- Two of these, one above and one below, tie a locking lever to a lug on the fixed half of a drone's folding joint.
- Datum: the pin in the lug. The lever's pin is 60 mm away. Both are 8 mm shoulder screws.
- Between lug and screw head there are 3.2 mm for each piece.
- One of the pair carries a sprung safety pin with an M8 × 0.75 body. Its axis lies 14 mm along the line to the lever and 20 mm to one side.
- The pair pulls 1,350 N while the arm is locked, and swings through 105° when it is opened.
- Play in the pins would loosen the lock.
- Outdoors, with fertiliser and daily rinsing.
- 16,000 a year.

Each link pulls 675 N. In a strip 18 mm wide and 3 mm thick, the weakest section beside an 8 mm eye is (18 − 8) × 3 = 30 mm², which gives 22.5 MPa. So strength is not the issue; fit and rust are.

The 3 mm thickness leaves 0.2 mm of play under the screw head. For the eyes, a punched hole isn't true enough: they are pierced 7 mm, then drilled 7.8 mm and reamed to 8 mm in a jig, which also fixes their distance of 60 mm.

An ear 16 mm wide reaches to the safety pin and leaves 4 mm round its thread. Its inner corners have 4 mm radii. Only one link of a pair needs the ear, but giving it to both means one die and no mix-up in assembly.

At 16,000 a year a compound die pays: it blanks and pierces in one stroke. The sheet is stainless 304, tumbled to take off the burr and then blackened.

The model, in build123d:

```python
"""Lock link. The origin lies 14 mm from the lug's pin, on the line to the lever's pin."""

import math
from collections import namedtuple
from functools import cache
from build123d import *

PITCH = {3: 0.5, 4: 0.7, 5: 0.8, 6: 1, 8: 1.25, 10: 1.5}
LINK_PIN, LEVER_PIN, LINK_T, LINK_W = -14, 46, 3, 18
SAFETY_AT, SAFETY_EAR = (0, -20), 16  # the sprung pin behind the shut lever, from the links' middle line
LOCK_EYE = 8
CUT = Mode.SUBTRACT
Drilled = namedtuple("Drilled", "at along d depth tap thread pitch reamed sink", defaults=(0, 0, 0, False, 0))


def tapped(at, along, size, thread, pitch=None):
    """A tapped hole, drilled three pitches deeper than its thread."""
    pitch = pitch or PITCH[size]
    return Drilled(at, along, round(size - pitch + 0.01, 1), thread + 3 * pitch, size, thread, pitch)


def reamed(at, along, d, depth):
    return Drilled(at, along, d, depth, reamed=True)


def slope(angle):
    return math.tan(math.radians(angle))


def outline(points, r=0):
    """A polygon with rounded corners; a third number gives a corner its own radius."""
    if sum(p[0] * q[1] - p[1] * q[0] for p, q in zip(points, [*points[1:], points[0]])) < 0:
        points = points[::-1]
    face = Face(Wire.make_polygon([(*p[:2], 0) for p in points]))
    for p in points:
        if radius := p[2] if len(p) > 2 else r:
            face = face.fillet_2d(radius, [face.vertices().sort_by_distance((*p[:2], 0))[0]])
    return face


def slot(a, b, w):
    with BuildSketch() as sketch:
        SlotCenterPoint(((a[0] + b[0]) / 2, (a[1] + b[1]) / 2), b, w)
    return sketch.face()


def pegs(spots, d, z0, z1, draft=0, mode=Mode.ADD, on=Plane.XY):
    """Round bosses or holes, d across at z0; draft narrows them toward z1."""
    h, solids = abs(z1 - z0), []
    for x, y in spots:
        foot = Plane((x, y, z0), x_dir=(1, 0, 0), z_dir=(0, 0, z1 - z0))
        solids.append(on.location * (Solid.make_cone(d / 2, d / 2 - h * slope(draft), h, foot) if draft else Solid.make_cylinder(d / 2, h, foot)))
    return add(solids, mode=mode)


def turned(points, r=0, mode=Mode.ADD, on=Plane.XY):
    """Revolves an outline of (radius, height) about the plane's normal."""
    return add(on.location * Solid.revolve(Plane.XZ * outline(points, r), 360, Axis.Z), mode=mode)


def drill(holes):
    """Cuts drilled, reamed and tapped holes; threads are plain, at the major diameter."""
    tools = []
    for h in holes:
        mouth = [(h.tap / 2, 0), (h.tap / 2, h.thread), (h.d / 2, h.thread)] if h.tap else [(h.sink / 2, 0), (h.d / 2, (h.sink - h.d) / 2)] if h.sink else [(h.d / 2, 0)]
        tools += turned([(0, 0), *mouth, (h.d / 2, h.depth), (0, h.depth + 0.3 * h.d)], mode=Mode.PRIVATE, on=Plane(h.at, z_dir=h.along)).solids()
    add(tools, mode=CUT)


LINK_HOLES = [tapped((*SAFETY_AT, LINK_T), (0, 0, -1), 8, LINK_T + 2, 0.75), *[reamed((x, 0, LINK_T), (0, 0, -1), LOCK_EYE, LINK_T + 2) for x in (LINK_PIN, LEVER_PIN)]]


@cache
def lock_link_blank():
    ends = [(LINK_PIN, 0), (LEVER_PIN, 0)]
    with BuildPart() as link:
        with BuildSketch():
            add([slot(*ends, LINK_W), slot((SAFETY_AT[0], 0), SAFETY_AT, SAFETY_EAR)])
            fillet([v for v in vertices() if abs(v.Y + LINK_W / 2) < 1e-6 and abs(v.X - SAFETY_AT[0]) < SAFETY_EAR / 2 + 1], 4)
        extrude(amount=LINK_T)
        pegs(ends, LOCK_EYE - 1, 0, LINK_T, mode=CUT)
    return link.part


with BuildPart() as link:
    add(lock_link_blank())
    drill(LINK_HOLES)

result = link.part
```
